Batteries and electronics of a small field robot hang in a sheet box that is open below, and this part closes it against mud and spray. With the middle of the opening as datum and y to the rear, the box is 200 mm wide and 278 mm long. Its end flanges turn outward by 13 mm and carry fixed M5 bolts at x ±48, y ±146.5; its long walls have M4 nuts at x ±92, y 0 and ±118. A 4 mm foam gasket lies between, held at 2.5 mm by spacers at every screw. A rubber drain valve for an 8 mm hole goes at x 0, y 94. The flanges are 29 mm above the ground, so stones may scrape past. It carries no equipment. One a year.

Ground clearance is short here, so the cover is one flat sheet with no folded rim below it. It is laser-cut from 1.2 mm DC01 and painted.

At 204 × 304 mm it ends level with the end flanges and stands 2 mm past each long wall, which keeps the whole gasket covered. Ten fixing holes follow the box: four of 5.5 mm at the ends and six of 4.5 mm along the sides. The side screws stand 118 mm apart, and they are there because the foam pushes back along the whole wall and a thin sheet held only at its ends would bow away from it. An 8 mm hole takes the drain valve, so water that does get in runs out. The corners have a 2 mm radius, and the rim is broken by 0.3 mm on both faces for the hands that take it off.

The model, in CadQuery:

```python
"""Belly cover."""

import cadquery as cq

SIDES = (-1, 1)
CLEAR = {2.2: 2.4, 2.5: 2.9, 2.9: 3.2, 3: 3.4, 4: 4.5, 5: 5.5, 6: 6.6, 8: 8.4}  # clearance holes
EDGE_BREAK = 0.3  # on rims that a hand meets and no tumbler takes
PLATE_CORNER_R = 2
BELLY_W = 200
BELLY_FRONT = 39
BELLY_FLANGE = 13
BELLY_L = 278
BELLY_Y = BELLY_FRONT + BELLY_L / 2
BELLY_BOLTS = [(s * 48, BELLY_Y + e * (BELLY_L / 2 + 7.5)) for e in SIDES for s in SIDES]
SIDE_SCREW_IN = 8
SIDE_SCREW_PITCH = 118
COVER_SCREWS = [(s * (BELLY_W / 2 - SIDE_SCREW_IN), BELLY_Y + k * SIDE_SCREW_PITCH) for s in SIDES for k in (-1, 0, 1)]
COVER_T = 1.2
COVER_OVER = 2
VALVE_AT = (0, 272)
VALVE_HOLE = 8

cover = (
    cq.Workplane("XY")
    .rect(BELLY_W + 2 * COVER_OVER, BELLY_L + 2 * BELLY_FLANGE)
    .extrude(COVER_T)
    .edges("|Z")
    .fillet(PLATE_CORNER_R)
    .faces("<Z or >Z")
    .edges()
    .chamfer(EDGE_BREAK)
)

for d, places in [(CLEAR[5], BELLY_BOLTS), (CLEAR[4], COVER_SCREWS), (VALVE_HOLE, [VALVE_AT])]:
    cover = (
        cover.faces(">Z")
        .workplane(origin=(0, 0, COVER_T))
        .pushPoints([(x, y - BELLY_Y) for x, y in places])
        .hole(d)
    )

result = cover
```
